This is the front board of a robot's wooden hood. It leans back by 12° between two side boards, and is glued into their grooves. The sides stand 156 mm apart, and each groove is 4 mm deep and takes a 6 mm board. The lower edge rests level on the deck, and the upper edge ends level with the hood's top, 169 mm above. Measure up the outer face from its foot. A fixed M4 nut lies behind the board on the centre line, with its axis at 44 mm, and takes a slotted countersunk screw with an 8.4 mm head. A name card covers 62 to 102 mm and a fur tuft reaches to 134 mm. The top board begins behind it at 167 mm. Four lamps have to show: red and green of 6 mm, and two amber ones of 4 mm. When the robot is lifted, the screw carries 64 N. One a year.

Plywood 6 mm thick fits the grooves. The board is 164 mm wide: 156 mm between the sides, and 4 mm in each groove.

Along the slope it measures 169 / cos 12° = 172.8 mm. Both ends are sawn at 12°, so that the foot sits flat on the deck and the upper edge is level with the top. The saw gives these bevels directly; the router then only has to drill.

The screw hole is 4.5 mm, countersunk for the slotted head so that it lies flush. At 64 N the wood round it is hardly loaded.

The lamps sit in one row at 145 mm, the free band between tuft and top board. Red and green are 10.5 mm from the centre line, the amber ones 21 mm. That leaves nearly 4 mm between each amber bezel and the next one.

The part in CadQuery (millimetres):

```python
"""Hood front."""

import math
import cadquery as cq

PLY = 6  # the sheet's measured thickness; the grooves follow it
M4_CLEAR = 4.5
SLOTTED_SINK = 8.4  # ISO 2009 M4
HOOD_W, HOOD_H, LEAN = 174, 169, 12
SIDE_T = 9
GROOVE = 4
BOARD_SPAN = HOOD_W - 2 * (SIDE_T - GROOVE)
TAN, COS = math.tan(math.radians(LEAN)), math.cos(math.radians(LEAN))
SLOPE_L = HOOD_H / COS
HOOD_SCREW_UP = 44  # this and the next are measured up the slope
LAMP_UP, LAMP_X, PILOT_X, LAMP_D, PILOT_D = 145, 10.5, 21, 6, 4


def slope_section():
    """Section of the hood's front and back: both ends lie level when the panel leans."""
    return (
        cq.Workplane("YZ")
        .polyline([(0, 0), (PLY * TAN, -PLY), (SLOPE_L + PLY * TAN, -PLY), (SLOPE_L, 0)])
        .close()
    )


front = (
    slope_section()
    .extrude(BOARD_SPAN / 2, both=True)
    .copyWorkplane(cq.Workplane("XY"))
    .pushPoints([(0, HOOD_SCREW_UP)])
    .cskHole(M4_CLEAR, SLOTTED_SINK, 90)
)
for x, d in ((LAMP_X, LAMP_D), (PILOT_X, PILOT_D)):
    front = front.pushPoints([(-x, LAMP_UP), (x, LAMP_UP)]).hole(d)

result = front
```
